Two blowers in a cleaning robot each need a support that holds them upright on the floor of the housing. Measured with x from the blower's back face, y along its outlet and z from the robot's datum, the casing is a 34 mm deep volute about y −132, z 88 that reaches from z 34 to 146, with M4 ears at (−178, 134) and (−90, 46); the floor's top is at z 9, and M5 screws come up through it at x 16, y −165 and −100, where no spanner can reach from above once the blower is on. A blower weighs 0.27 kg and turns at 6,500 rpm in dusty air, and 2,000 supports are needed a year.

The load is only 2.6 N, so this is a plain angle, and its sheet is chosen for stiffness: steel S235, 4 mm, laser-cut, folded once, tumbled and zinc-plated. It weighs 0.4 kg.

The upright lies flat on the blower's back and carries both ears. Its top edge runs slantwise from the high ear to the low one, which drops the corner that holds nothing.

The foot turns in under the blower. The volute's lowest point is at z 34, so there are 21 mm above the foot, and beside the blower the support takes only the upright's 4 mm. Since nobody can hold a nut there, the foot has two 6.4 mm holes for clinch nuts, and the screws are driven from below. They stand 65 mm apart along the foot.

The running speed is 108 turns a second. The upright's first resonance has to lie well above that, and by a rough sum 3 mm of 5052-H32 would miss it: taken as a cantilever 104 mm wide and 3 mm thick, with the blower's 0.27 kg 76 mm above the foot, such an upright has a stiffness of 112 N/mm. The foot bends too, over the 16 mm to its screws, which adds 3 x 16/76 or 63% to the sway and leaves 69 N/mm, or about 80 Hz. That support would pass through its resonance at every start and run near it. In 4 mm steel the same sum gives some 500 N/mm. About 0.2 kg of the steel sways along with the blower, which puts the resonance at some 160 Hz. Aluminium of 5 mm would reach some 150 Hz, but behind the left blower it would run 0.5 mm into the charging sockets' lead and stand only 0.5 mm off the spring of a wheel's arm; the 4 mm sheet clears them by 0.5 and 1.5 mm.

The test, on the robot's own floor, is still needed, since the floor gives too: if it lets the blower sway by only 0.0025 mm per newton, the support drops to about 108 Hz, onto the running speed. The floor's designer is therefore asked to keep that sway within 0.001 mm per newton, which leaves some 130 Hz, and to stiffen the floor under the foot if the test shows more. The floor has no such stiffening yet.

CAD program (build123d, mm):

```python
"""Blower bracket. Its upright's face lies on x = 0, its foot under the blower."""

from build123d import *

SHEET_T = 3  # the floor
BRACKET_T = 4  # steel; 3 mm aluminium would resonate at about 80 Hz, below the blower's 108
TRAY_Z = 6
BLOWER_AT = (-132, 88)
BLOWER_EARS = [(-46, 46), (42, -42)]
BLOWER_FOOT_Y = (-165, -100)
FLOOR = TRAY_Z + SHEET_T
CLEAR = {3: 3.4, 4: 4.5, 5: 5.5, 6: 6.6, 8: 8.4}
CLINCH_HOLE = 6.4
X = Vector(1, 0, 0)
Z = Vector(0, 0, 1)
MINMIN = (Align.MIN, Align.MIN)


def spot(point, z_dir=Z, x_dir=None):
    """A place whose z points along z_dir."""
    z_dir = Vector(z_dir).normalized()
    x_dir = Vector(x_dir or (X if abs(z_dir.Z) > 0.7 else Z))
    return Plane(point, x_dir - z_dir * x_dir.dot(z_dir), z_dir).location


def holes(places, d, reach=6):
    """Holes along the z of each place, through a wall."""
    with Locations(*places):
        Cylinder(d / 2, 2 * reach, mode=Mode.SUBTRACT)


def flat(plane, corners, t, radius=0, rounded=()):
    """A flat of sheet, t thick along the plane's normal; the corners listed in rounded get the radius."""
    with BuildSketch() as outline:
        Polygon(*corners, align=None)
        if rounded:
            fillet([outline.vertices().sort_by_distance((*corners[k], 0))[0] for k in rounded], radius)
    extrude(plane * outline.sketch, t, dir=plane.z_dir)


def bend(start, end, first, second, t, r=None):
    """A square bend of inside radius r, or else t, about the line start to end, from the radial direction first to second."""
    start, end, r = Vector(start), Vector(end), r or t
    with BuildSketch(Plane(start, first, Vector(first).cross(second))) as quarter:
        Circle(r + t)
        Circle(r, mode=Mode.SUBTRACT)
        Rectangle(r + 2 * t, r + 2 * t, align=MINMIN, mode=Mode.INTERSECT)
    extrude(quarter.sketch, (end - start).length, dir=(end - start).normalized())


def rectangle(x0, x1, y0, y1):
    return [(x0, y0), (x1, y0), (x1, y1), (x0, y1)]


BLOWER_FOOT = 16  # from the bracket's upright to its bolts

t, (y0, y1) = BRACKET_T, (BLOWER_AT[0] + BLOWER_EARS[0][0] - 9, BLOWER_AT[0] + BLOWER_EARS[1][0] + 7)
ears = [(BLOWER_AT[0] + y, BLOWER_AT[1] + z) for y, z in BLOWER_EARS]
z = FLOOR + 2 * t
with BuildPart() as bracket:
    flat(Plane.YZ.offset(-t), [(y0, z), (y1, z), (y1, ears[1][1] + 12), (y0 + 20, ears[0][1] + 9), (y0, ears[0][1] + 9)], t, 6, (2, 3, 4))
    bend((t, y0, z), (t, y1, z), -X, -Z, t)
    flat(Plane.XY.offset(FLOOR), rectangle(t, BLOWER_FOOT + 10, y0, y1), t, 5, (1, 2))
    holes([spot((0, y, z), X) for y, z in ears], CLEAR[4])
    holes([(BLOWER_FOOT, y, FLOOR) for y in BLOWER_FOOT_Y], CLINCH_HOLE)

result = bracket.part
```
